The throttle in our extraction hood is a disc on a spindle, and it has to stop dead at fully open and fully shut, a quarter turn apart. One stop should do both. 800 a year.

The spindle is 8 mm thick and crosses the middle of a round aluminium neck with a 157 mm bore. The disc is 149 mm across and 1.5 mm thick, and is fixed to a flat on the spindle, so its near face lies 2.5 mm from the spindle's axis. Screw heads sit on the disc 40 mm either side of the neck's centre. A hand on a small wing knob applies about 1 N m. Dusty, warm air passes at 14 m/s, so block as little of it as you can.

A thin plate standing square to the spindle can offer two edges at right angles, one for each end of the disc's travel. It lies edge-on to the air.

The plate is 2 mm 5052 aluminium, laser cut. Both landing edges lie 2.5 mm from the spindle's axis, where the disc's near face arrives, so the stops fall exactly 90° apart. An 11 mm square cut, centred on that axis, leaves an 8 mm square notch in the plate's corner and clears the spindle by 1.5 mm.

It stands 68 mm to one side of the neck's centre, well past the screw heads. There the wall is only 39 mm from the spindle's axis, so the plate is short: 41.7 x 30 mm. Its far edge meets the wall and is welded along the full 30 mm. The disc's contact reaches at least 27 mm out from the axis, where 1 N m is a push of about 37 N. It is powder-coated with the hood.

CAD program (CadQuery, mm):

```python
"""Damper stop. Stands edge-on in the neck; the disc lands on one edge when open and on the other when shut"""

import math
import cadquery as cq

plate = 2
duct_d = 160
hood_t = 1.5
neck_r = duct_d / 2 - hood_t
spindle_d = 8
spindle_flat = 2.5
damper_stop_x = -68
damper_stop_l = 30


def chord(radius, off):
    return math.sqrt(radius**2 - off**2)


result = (
    cq.Workplane("XY")
    .moveTo(-spindle_flat, -spindle_flat)
    .rect(chord(neck_r, damper_stop_x) + spindle_flat, damper_stop_l, centered=False)
    .extrude(plate)
    .cut(cq.Workplane("XY").rect(spindle_d + 3, spindle_d + 3).extrude(plate))
)
```
